At the back of a servo motor an encoder needs a sealed cover that also carries the signal connector. Take z = 0 at the cover's seat on the rear shield, positive rearward, y up from the shaft axis.

The shield offers a nose of 61.96 mm, 5 high, with an O-ring in it, and four M4 threads on a 58 mm square. The encoder's feet reach radius 30 at z = 5, its body is 46 mm across, and its wires loop back to z = 51. Nothing may pass z = 57.

The connector points up, centred at z = 21, with its gasket face at y = 49.5. It has a 38 mm square flange, M3 screws on a 29.4 mm square, and a 28.6 mm barrel 8 mm deep with solder cups to 13 mm.

Coolant spray, IP65. It comes off for service, and the O-ring will stick. 20,000 a year.

The shape is a round can with a square chimney on top, so the die needs one core along the axis and one slide from above. I cast it in A380, which pays at this volume and takes threads for the connector.

The can is 68 mm outside with 3.4 mm walls, which just clears the encoder's feet. It is 55.5 mm long, so the inside ends at z = 52, 1 mm behind the wire loop. The can's walls draft by 1.5° along the axis.

The chimney's opening is 33 x 31 with its corners cut off. That passes the 28.6 barrel and leaves metal at the corners for M3 threads 6.2 deep. Its seat is milled flat for the gasket.

A 72 mm square flange, 4 thick, takes the M4 screws. The 62 mm bore has a lead-in for the O-ring. Two opposite notches in the seat face, 9 wide and 1.5 high, take screwdrivers to lift the cover.

The model, in CadQuery:

```python
"""Encoder cover."""

from math import radians, tan
import cadquery as cq

FRAME = 130
LENGTH = 163.5  # mounting face to rear end
STOCK, DRAFT, CORE_DRAFT, LEAD_IN = 0.5, 1.5, 3, 0.5
CLEAR = {3: 3.4, 4: 4.5, 6: 6.6}
TAP_DRILL = {3: 2.5, 4: 3.3, 6: 5}
PITCH = {3: 0.5, 4: 0.7, 6: 1}
HOUSING_AT, HOUSING_L = 18, 74.5
REAR_AT = HOUSING_AT + HOUSING_L
DOME_H = 15.5
NOSE_D = 62
NOSE_L = 5
COVER_AT = REAR_AT + DOME_H
COVER_L = LENGTH - COVER_AT
COVER_D, COVER_WALL, COVER_END_T, COVER_END_R = 68, 3.5, 3.5, 5
COVER_FLANGE = 72
COVER_FLANGE_T = 4
COVER_FLANGE_R = 7
COVER_PITCH = 58
SIGNAL_AT, SIGNAL_SEAT = 129, 49.5
CHIMNEY_W, CHIMNEY_ROOM, CHIMNEY_CORNER, CHIMNEY_RELIEF = 40, (33, 31), 7, 1.5
PRY_W, PRY_DEPTH, PRY_H = 9, 3, 1.5
SHELL_FLANGE = 38
SHELL_PITCH = 29.4
SHELL_TAP = 6.2


def corners(w, h):
    return [(sx * w / 2, sy * h / 2) for sx, sy in ((1, 1), (-1, 1), (-1, -1), (1, -1))]


def lean(height, angle):
    return height * tan(radians(angle))


def level(z):
    return cq.Workplane("XY", origin=(0, 0, z))


def turned(points, plane="XZ"):
    """A closed (radius, height) outline, revolved about the plane's vertical axis."""
    return cq.Workplane(plane).polyline(points).close().revolve(360, (0, 0, 0), (0, 1, 0))


def rounded_rect(w, h, radius):
    return cq.Sketch().rect(w, h).vertices().fillet(radius)


def drill_depth(size, tap_depth):
    return round(tap_depth + 2 * PITCH[size], 1)


def tapped(size, tap_depth):
    """A blind hole down from y = 0 with a 140 degree point; a thread stands at its major diameter."""
    r, depth = TAP_DRILL[size] / 2, drill_depth(size, tap_depth)
    return turned(
        [(0, 0), (size / 2, 0), (size / 2, -tap_depth), (r, -tap_depth), (r, -depth), (0, -depth - lean(r, 20))],
        "XY",
    )


COVER_HOLES = corners(COVER_PITCH, COVER_PITCH)
SHELL_HOLES = corners(SHELL_PITCH, SHELL_PITCH)
SIGNAL_Z = SIGNAL_AT - COVER_AT
COVER_REGISTER_L = NOSE_L + LEAD_IN


def cover_room():
    """What the main core forms."""
    r, end = COVER_D / 2 - COVER_WALL, COVER_L - COVER_END_T
    room = turned([(0, -STOCK), (r + 0.1, -STOCK), (r + 0.1 - lean(end, DRAFT), end), (0, end)])
    return room.faces(">Z").edges().fillet(COVER_END_R - COVER_END_T)


def chimney_room():
    """What the slide forms under the encoder receptacle."""
    w, l = CHIMNEY_ROOM
    octagon = cq.Sketch().rect(w, l).vertices().chamfer(CHIMNEY_CORNER).reset().vertices().fillet(2)
    return (
        cq.Workplane("XZ", origin=(0, SIGNAL_SEAT + 2, SIGNAL_Z))
        .placeSketch(octagon)
        .extrude(SIGNAL_SEAT - 18, taper=2)
    )


def chimney_relief():
    """Thins the chimney's front wall above the flange."""
    return (
        level(-STOCK)
        .center(0, COVER_FLANGE / 2 - 2)
        .rect(CHIMNEY_W + 4, SIGNAL_SEAT / 2, centered=(True, False))
        .extrude(CHIMNEY_RELIEF + STOCK, taper=20)
    )


def pry_notches():
    """Two opposite notches in the seat face take screwdrivers, which lift the cover off its O-ring."""
    notch = (
        level(-STOCK)
        .placeSketch(rounded_rect(2 * PRY_DEPTH, PRY_W, 1))
        .extrude(PRY_H + STOCK, taper=CORE_DRAFT)
    )
    return notch.translate((COVER_FLANGE / 2, 0, 0)).union(notch.translate((-COVER_FLANGE / 2, 0, 0)))


def encoder_cover_casting():
    flange = (
        level(-STOCK)
        .placeSketch(rounded_rect(COVER_FLANGE, COVER_FLANGE, COVER_FLANGE_R))
        .extrude(COVER_FLANGE_T + STOCK, taper=DRAFT)
    )
    r = COVER_D / 2
    dome = (
        turned([(0, 0), (r, 0), (r - lean(COVER_L, DRAFT), COVER_L), (0, COVER_L)])
        .faces(">Z")
        .edges()
        .fillet(COVER_END_R)
    )
    chimney = (
        level(-STOCK)
        .rect(CHIMNEY_W, SIGNAL_SEAT + 1, centered=(True, False))
        .extrude(SIGNAL_Z + SHELL_FLANGE / 2 + 1, taper=1)
    )
    return (
        flange.union(dome)
        .union(chimney)
        .cut(cover_room())
        .cut(chimney_relief())
        .cut(pry_notches())
        .cut(chimney_room())
    )


r = NOSE_D / 2
register = turned(
    [
        (0, -1),
        (FRAME, -1),
        (FRAME, 0),
        (r + LEAD_IN, 0),
        (r, LEAD_IN),
        (r, COVER_REGISTER_L),
        (0, COVER_REGISTER_L),
    ]
)
screw_holes = cq.Workplane("XY").pushPoints(COVER_HOLES).circle(CLEAR[4] / 2).extrude(COVER_FLANGE_T)
seat = cq.Workplane("XY", origin=(0, SIGNAL_SEAT, SIGNAL_Z)).box(FRAME, 2, FRAME, centered=(True, False, True))

cover = encoder_cover_casting().cut(register).cut(screw_holes).cut(seat)
for x, z in SHELL_HOLES:
    cover = cover.cut(tapped(3, SHELL_TAP).translate((x, SIGNAL_SEAT, SIGNAL_Z + z)))

result = cover
```
